- Holds the hand slide valve that releases the glass from a vacuum lifter. Hose fittings screw into both ends of the valve and must carry none of the hand's force.
- Valve: 80 mm long between shoulders, with an M16 x 1.5 nose, 9 mm long, at each end. Each nose has a lock nut 5 mm thick.
- A 34 mm sleeve slides along the valve's middle, pushed by hand with up to 100 N.
- Below is a flat steel pad, 72 x 40 mm, with two M6 threads 32 mm apart along the valve's axis. The screws' heads are 3.3 mm high.
- A fitter must be able to lift the valve out with the bracket in place.
- Workshop air. 150 a year.

The valve offers a threaded nose at each end, so a U with two ears can hold it by those and leave the hose fittings free. It is laser-cut from 2 mm S235 sheet, folded twice and zinc-plated.

The ears stand 80 mm apart inside, the valve's own length. Each has a 16.5 mm slot open at the top, so the valve drops in from above and comes out the same way once its nuts are slack. Sheet and nut together take 7 mm of the 9 mm nose.

The axis lies 24 mm above the pad. The sleeve's underside is then at 7 mm and the screw heads end at 5.3 mm, so the sleeve slides over them with 1.7 mm to spare.

A 100 N push puts 50 N on each 34 mm wide ear, 20 mm above its bend: 1 N m, or 44 MPa.

The part in CadQuery (millimetres):

```python
"""Valve bracket."""

import cadquery as cq

THIN_SHEET = 2
CLEAR = {3: 3.2, 4: 4.5, 5: 5.5, 6: 6.6, 16: 16.5, 20: 20.5}
VALVE_LENGTH = 80
VALVE_RISE = 24
VALVE_BRACKET = 34
MOUNT_SCREWS = [(-16, 0), (16, 0)]


t, span = THIN_SHEET, VALVE_LENGTH
height = VALVE_RISE + 10 + 2 * t

# sheet folded up at both ends
inside = (
    cq.Workplane("XY", origin=(0, 0, t))
    .box(span, VALVE_BRACKET, height - t, centered=(True, True, False))
    .edges("|Y and <Z")
    .fillet(t)
)
bracket = (
    cq.Workplane("XY")
    .box(span + 2 * t, VALVE_BRACKET, height, centered=(True, True, False))
    .edges("|Y and <Z")
    .fillet(2 * t)
    .cut(inside)
    .edges("|X and >Z")
    .fillet(6)
)

screws = cq.Workplane("XY").pushPoints(MOUNT_SCREWS).circle(CLEAR[6] / 2).extrude(t)

# the valve's nose drops in from above
nose = CLEAR[16] / 2
slot = (
    cq.Workplane("YZ")
    .moveTo(-nose, 2 * VALVE_RISE)
    .lineTo(-nose, VALVE_RISE)
    .threePointArc((0, VALVE_RISE - nose), (nose, VALVE_RISE))
    .lineTo(nose, 2 * VALVE_RISE)
    .close()
    .extrude(span, both=True)
)

result = bracket.cut(screws).cut(slot)
```
